We need a holder that keeps a rack of pipette tips in place while a 96-channel head is pressed into it. The rack's base is 127.76 x 85.48 mm. It is set in from above and gripped at the front.

The holder drops into a pocket in an aluminium deck: 136.6 x 98.4 mm, 9 mm deep, corners of 3.15 mm radius. Take the rack's centre on the pocket floor as datum, y to the back. The pocket's centre is then at y = 2. The rack must stand 4 mm above the pocket floor. The deck has M4 threads at (±56, 22) and M2.5 threads at (±43, 47.05).

The head presses down with up to 480 N, and with no rack in place the part of it above the holder's walls can come down to 53 mm above the pocket floor. Drips and 70% ethanol reach the holder. Yearly need: 200.

A rack goes in and out many times a day, so I choose acetal, which is slippery and stands ethanol. At 200 a year it is milled from plate.

The outline is 136.3 x 98.1 mm, which leaves 0.15 mm a side in the pocket. Inside is a nest of 128.3 x 86.1 mm with a 0.8 mm lead-in and 6 mm corner reliefs, so a square-cornered base goes home. The 4 mm floor rests on the deck and passes the 480 N straight down.

Side and back walls rise to 37 mm, at least 16 mm under the lowest position of the head above them. The front wall stops at 16 mm, so fingers reach the rack. Two countersunk M4 screws hold the floor below the rack. Two long M2.5 screws run down through the back wall. That wall is 8 mm thick, because their 5 mm counterbores then leave 1.5 mm on each side. Only at the top edge, where the lead-in cuts into the wall, is the rack's side down to 0.7 mm; the screw heads bear 3 mm lower, so that edge carries none of their load, only the touch of a rack that is set in off centre.

CAD program (CadQuery, mm):

```python
"""Rack holder."""

import cadquery as cq

CLEAR = {2: 2.4, 2.5: 2.9, 3: 3.4, 4: 4.5, 5: 5.5}
SINK = {2: 4.2, 2.5: 5, 3: 6, 4: 7.5, 5: 9}
CONE = 2.24  # a countersunk head over its thread
SIDES = (-1, 1)


def pairs(x, *ys):
    """Places to the left and right of the middle."""
    return [(s * x, y) for y in ys for s in SIDES]


NEST_L = 128.3
NEST_W = 86.1
RELIEF_D = 6  # corner reliefs
RELIEFS = pairs(NEST_L / 2 - 1.8, 1.8 - NEST_W / 2, NEST_W / 2 - 1.8)
HOLDER_H, HOLDER_FLOOR, HOLDER_LIP, HOLDER_WALL, HOLDER_BACK, HOLDER_R, HOLDER_LEAD = 37, 4, 12, 4, 8, 3, 0.8
HOLDER_L = NEST_L + 2 * HOLDER_WALL
HOLDER_Y0, HOLDER_Y1 = -NEST_W / 2 - HOLDER_WALL, NEST_W / 2 + HOLDER_BACK
FLOOR_SCREWS, WALL_SCREWS, WALL_SINK, WALL_HOLE = pairs(56, 22), pairs(43, NEST_W / 2 + HOLDER_BACK / 2), 3, 3


def level(z):
    """A level workplane at height z."""
    return cq.Workplane("XY", origin=(0, 0, z))


holder = (
    cq.Workplane("XY", origin=(0, (HOLDER_Y0 + HOLDER_Y1) / 2, 0))
    .rect(HOLDER_L, HOLDER_Y1 - HOLDER_Y0)
    .extrude(HOLDER_H)
    .edges("|Z")
    .fillet(HOLDER_R)
)

# lead-in around the top of the nest
lead = (
    level(HOLDER_H - HOLDER_LEAD)
    .rect(NEST_L + 2 * HOLDER_LEAD, NEST_W + 2 * HOLDER_LEAD)
    .extrude(HOLDER_LIP)
    .edges("|Z")
    .fillet(RELIEF_D / 2 + HOLDER_LEAD)
    .faces("<Z")
    .edges()
    .chamfer(HOLDER_LEAD)
)

# SBS nest
nest = level(HOLDER_FLOOR).rect(NEST_L, NEST_W).extrude(HOLDER_H)
reliefs = level(HOLDER_FLOOR).pushPoints(RELIEFS).circle(RELIEF_D / 2).extrude(HOLDER_H)

# open front above the lip
front = (
    cq.Workplane("XY", origin=(0, HOLDER_Y0 / 2, HOLDER_FLOOR + HOLDER_LIP))
    .rect(NEST_L, -HOLDER_Y0)
    .extrude(HOLDER_H)
)

holder = holder.cut(lead).cut(nest).cut(reliefs).cut(front)

holder = (
    holder.copyWorkplane(level(HOLDER_FLOOR))
    .pushPoints(FLOOR_SCREWS)
    .cskHole(CLEAR[4], CONE * 4, 90)
)
holder = (
    holder.copyWorkplane(level(HOLDER_H))
    .pushPoints(WALL_SCREWS)
    .cboreHole(WALL_HOLE, SINK[2.5], WALL_SINK)
)

result = holder
```
